It collects a robot vacuum's dirt inside a cartridge that slides into the robot from behind. Datum: robot's centre on the floor, x rearward, z up, mm.

- Capacity: at least 230 ml. The user should see how full it is.
- Dirt arrives through a foam gasket with a 14.5 x 84 opening, on a plane that falls toward the rear at 51° to the horizontal; its middle is at x = 27.2, z = 26.5.
- Robot floor below: z = 13, up to x = 61.5; the box slides over its edge.
- Tank round the rear: recess to x = 106.7, 151 wide there, corners of 46.7 radius. Three weld ribs with tops at z = 13.2, x = 65 to 95, y = 0 and ±40.
- Lid above: seam at z = 42, hinged on two 2 mm pins at x = 15.6; its knuckles take y = ±55 to ±61. Cord seal 1.5 wide, 2 high.
- Inlet flap: PET sheet 20 x 90, 0.1 thick, glued along its upper edge to the inside of the sloping front. It covers the opening and keeps the dirt in when the suction stops.
- Suction: 3,500 Pa. Rinsed under the tap.
- 100,000 a year.

The inlet plane and the tank's recess leave a wide, shallow tray, so I fill that space. The box runs from x = 18 to 106 and widens from 136 to 150 mm. Inside it is 26.8 mm deep over some 10,500 mm², less 28 ml for the sloping front and a little for draft: about 250 ml.

Smoke-tinted ABS shows the dirt and welds to the tank's ribs. The floor is 2 mm thick. Over its 65 mm span, 3,500 Pa gives roughly 0.0035 x 65² / (2 x 2²) = 1.8 MPa.

The front face lies in the gasket's plane, with an opening of about 14 x 84 mm, so pushing the cartridge home presses the seal. A bevel on the heel leads it up over the edge of the robot's floor.

The rim is 2.4 mm wide, enough for a rebate 1.4 mm deep that squeezes the cord by 30 %. Knuckles either side of the lid's grip the hinge pins in 1.92 mm holes, which two slides form.

The model, in CadQuery:

```python
"""Dust box."""

import math
import cadquery as cq

WALL = 2
DRAFT = 1
FILLET = WALL / 2
PLAY = 0.2  # between moulded pieces that move
PIN = 2
GRIP = 0.08  # of a knurled pin or barbed tab that is pressed into plastic
R = 160
FLOOR_Z = 11
FLOOR = FLOOR_Z + WALL
SLOPE = 51
BOX_FACE = 37.8
INLET_Y = 42
INLET_Z = 26.5
BOX_X, BOX_Y, BOX_ROUND, BOX_Z, BOX_SEAM = (18, 106), (68, 75), 46, FLOOR + PLAY, 42
BOX_RIM, CORD, CORD_SQUEEZE = 2.4, (1.5, 2), 0.3  # sponge cord that seals lid and filter
HINGE_X = 15.6
KNUCKLE_D = 4.4
KNUCKLES = (50, 55, 61, 66)


def on_slope(distance, z):
    """The point (x, z) of the plane that lies parallel to the dust box's sloping face at this distance from the origin."""
    return (distance - z * math.cos(math.radians(SLOPE))) / math.sin(math.radians(SLOPE)), z


def box_plan(by=0):
    (x0, x1), (y0, y1) = BOX_X, BOX_Y
    plan = (
        cq.Sketch()
        .polygon([(x0, -y0), (x1, -y1), (x1, y1), (x0, y0), (x0, -y0)])
        .vertices("<X").fillet(4).reset()
        .vertices(">X").fillet(BOX_ROUND).reset()
    )
    return cq.Sketch().face(plan.wires().val().offset2D(by, "intersection")[0]) if by else plan


def below_slope(distance):
    return (
        cq.Workplane("XZ")
        .polyline([on_slope(distance, 0), on_slope(distance, BOX_SEAM + 5), (-20, BOX_SEAM + 5), (-20, 0)])
        .close()
        .extrude(R, both=True)
    )


def box_room():
    """The room inside, with its edges rounded, but for those of its mouth."""
    return (
        cq.Workplane("XY", origin=(0, 0, BOX_SEAM))
        .placeSketch(box_plan(-BOX_RIM))
        .extrude(BOX_Z + WALL - BOX_SEAM, taper=DRAFT)
        .cut(below_slope(BOX_FACE + WALL))
        .faces().filter(lambda f: f.normalAt().z < -0.5)  # the floor and the slope
        .edges()
        .fillet(FILLET)
    )


def hinge_holes(d):
    hole = (
        cq.Workplane("XZ", origin=(0, BOX_Y[0], 0))
        .center(HINGE_X, BOX_SEAM)
        .circle(d / 2)
        .extrude(BOX_Y[0] - KNUCKLES[0] - 1)
    )
    return hole.union(hole.mirror("XZ"))


def knuckle(y0, y1):
    r = KNUCKLE_D / 2
    k = r * math.sqrt(0.5)
    return (
        cq.Workplane("XZ", origin=(0, y1, 0))
        .moveTo(HINGE_X, BOX_SEAM - r)
        .lineTo(BOX_X[0] + 0.5, BOX_SEAM - r)
        .lineTo(BOX_X[0] + 0.5, BOX_SEAM)
        .lineTo(HINGE_X + r, BOX_SEAM)
        .threePointArc((HINGE_X - k, BOX_SEAM + k), (HINGE_X, BOX_SEAM - r))
        .close()
        .extrude(y1 - y0)
    )


box = (
    cq.Workplane("XY", origin=(0, 0, BOX_SEAM))
    .placeSketch(box_plan())
    .extrude(BOX_Z - BOX_SEAM, taper=DRAFT)
    .cut(below_slope(BOX_FACE))
    .cut(box_room())
)

heel = on_slope(BOX_FACE, BOX_Z)[0]
box = box.cut(
    cq.Workplane("XZ")
    .polyline([(heel - 3, BOX_Z), (heel + 3, BOX_Z), (heel - 3, BOX_Z + 1.6)])
    .close()
    .extrude(R, both=True)
)  # the heel leads in

inlet_window = cq.Sketch().rect(9, 2 * INLET_Y).vertices().fillet(2).reset()
box = box.cut(
    cq.Workplane("XY", origin=(on_slope(BOX_FACE, INLET_Z)[0], 0, BOX_Z + 3))
    .placeSketch(inlet_window)
    .extrude(BOX_SEAM - 5 - (BOX_Z + 3), taper=DRAFT)
)

for a, b in (KNUCKLES[:2], KNUCKLES[2:]):
    box = box.union(knuckle(a, b)).union(knuckle(a, b).mirror("XZ"))
box = box.cut(hinge_holes(PIN - GRIP))

box = box.cut(
    cq.Workplane("XY", origin=(0, 0, BOX_SEAM))
    .placeSketch(box_plan(CORD[0] - BOX_RIM))
    .extrude(-CORD[1] * (1 - CORD_SQUEEZE))
)  # the seal's rebate

result = box
```
